We need the body of the control box on a hand-held pipe welder. It joins the hot end in front to the handle behind. Datum: box centre, x forward, z up.

- Front: an insulating pad, 43 wide × 75 high, is held by four M4 weld nuts with 6 mm pilots at y ±16, z ±30. Leads and sensors pass through it on the centreline, between z −16 and +16, in openings up to 7 mm wide.
- Back: a 20 mm tube on the centreline, with 3 mm of room round it for welding to a plate inside.
- One side: a flush removable cover, 52 × 100 × 1 mm.
- Top and bottom: channel caps, 66 × 41.7 mm, welded inside.

Loads on the front wall: 8.4 N m about the vertical, and 17 N m from 150 N on the grip. Air must pass, but no 12 mm finger. The finished tool is tight on mass. 50,000 a year.

Four walls in one piece suggest a strip folded in a progressive die: DC01, 1 mm thick, one bend radius throughout. Outside it is 69 × 44 × 100 mm, which leaves 42 mm inside for the 41.7 mm caps.

The cover's side is open for 53 mm, giving the cover 0.5 mm at each edge. The 8 mm return flanges beside it stiffen the opening and give the caps something to be welded to.

The front window is a slot of 37 × 11 mm. It is larger than the pad's openings all round, so the pad and not a steel edge guides the leads. The 26 mm hole behind gives the tube its 3 mm. Three 8 mm vents let air through and stop a finger.

The thin front wall is the weak spot. I estimate that alone it begins to yield with about 106 N on the grip, 44 N short of the 150 N required. Thicker sheet all round costs too much mass. So the wall has a backing plate inside, 41 × 74 × 1.5 mm, spot-welded on, with the same window and nut holes; the four nuts are welded to the plate. It adds about 30 g, half of what 1.5 mm sheet all round would add. It ends 1 mm short of the caps' flanges, and its upper edge is notched to keep the front vent clear. The nuts sit 1.5 mm further in, and the pad's M4 × 10 screws still pass right through them. Strength in bending goes with the square of thickness, so the plate alone bears 2.25 times what the wall does, about 238 N. A first sample must still prove it.

The part in CadQuery (millimetres):

```python
"""Shell."""

import cadquery as cq

SIDES = (-1, 1)
T, BEND_R = 1, 0.5  # thickness and inside radius
BOX_L, BOX_W, BOX_H = 69, 44, 100
VENT_D, VENT_Z = 8, 40  # two in the back wall, one in the front
PORT_W, PORT_L = 11, 37  # window behind the pad's ports
COVER_L, COVER_GAP = 52, 0.5
WELD_NUTS = {3: (4.5, 7.5, 3, 0.55), 4: (6, 9, 3.5, 0.65)}  # DIN 929: hole, across flats, height, pilot
FLANGE_SCREW_Y = 16
FLANGE_SCREW_Z = 30
TUBE_PORT = 26
BACKING_W, BACKING_H, BACKING_T = 41, 74, 1.5  # plate inside the front wall, between the bends and the caps


def folded_ring(length, width, height, t=T, r=BEND_R):
    """Sheet folded round a rectangle of this outside size."""
    outer = cq.Workplane("XY").box(length, width, height).edges("|Z").fillet(r + t)
    inner = cq.Workplane("XY").box(length - 2 * t, width - 2 * t, height).edges("|Z").fillet(r)
    return outer.cut(inner)


FLANGE_SCREWS = [(a * FLANGE_SCREW_Y, b * FLANGE_SCREW_Z) for a in SIDES for b in SIDES]  # y, z
VENTS = [(-1, -VENT_Z), (-1, VENT_Z), (1, VENT_Z)]  # wall, z

shell = folded_ring(BOX_L, BOX_W, BOX_H).cut(
    cq.Workplane("XY", origin=(0, -BOX_W / 2, 0)).box(COVER_L + 2 * COVER_GAP, 4 * T, BOX_H)
)
# backing plate, spot-welded on and drawn in one with the wall; vent, window and nut holes go through both
shell = shell.union(
    cq.Workplane("XY", origin=(BOX_L / 2 - T - BACKING_T / 2, 0, 0)).box(BACKING_T, BACKING_W, BACKING_H)
)
for wall, z in VENTS:
    shell = shell.cut(
        cq.Workplane("YZ").center(0, z).circle(VENT_D / 2).extrude(wall * BOX_L)
    )
shell = shell.cut(cq.Workplane("YZ").slot2D(PORT_L, PORT_W, 90).extrude(BOX_L))
shell = shell.cut(
    cq.Workplane("YZ").pushPoints(FLANGE_SCREWS).circle(WELD_NUTS[4][0] / 2).extrude(BOX_L)
)
# room for the handle tube and its weld
shell = shell.cut(cq.Workplane("YZ").circle(TUBE_PORT / 2).extrude(-BOX_L))

result = shell
```
